Guide rails keep bottle carriers on a conveyor. Design the upright that holds an outer rail.

Measured from the conveyor's underside, the upright stands in an aluminium foot that spans 72 to 102 mm. The rail hangs on a block 25 mm high, normally centred at 190 mm. Fitters must be able to slide this block at least 50 mm higher for other carriers, and lock it at any height and angle. Foot and block will be bored to suit your part, and both grip it with an M6 set screw.

Carriers and elbows push the rail sideways with up to 100 N at each upright. The area is hosed down, and hands pass over the tops.

Each machine has six of these: 360 a year.

Since the block has to lock at any height and angle, the upright is a plain round bar without flats or holes. Bright 304 bar is straight and smooth enough as bought, and doesn't rust. It is only sawn and chamfered.

It is 193 mm long, from the foot's underside at 72 mm to 265. The block's top is normally at 202.5 mm, so it can rise by 62 mm.

At 12 mm diameter, the worst case is the block at the very top. The push then acts 150 mm above the foot: 100 N × 150 mm = 15 N m, or 89 MPa. In the normal place it is 52 MPa. Both are well below the yield of about 205 MPa.

The top edge has a 1 mm chamfer, for hands and for threading the block on.

The model, in OpenSCAD:

```openscad
// Rail post. Origin: the middle of its lower end, 72 above the conveyor's underside.

$fn = 96;

POST_D = 12;
POST_Z = 72;
POST_TOP = 265;

module post(length) {
    rotate_extrude()
        polygon([
            [0, 0],
            [POST_D / 2, 0],
            [POST_D / 2, length - 1],
            [POST_D / 2 - 1, length],
            [0, length]
        ]);
}

post(POST_TOP - POST_Z);
```
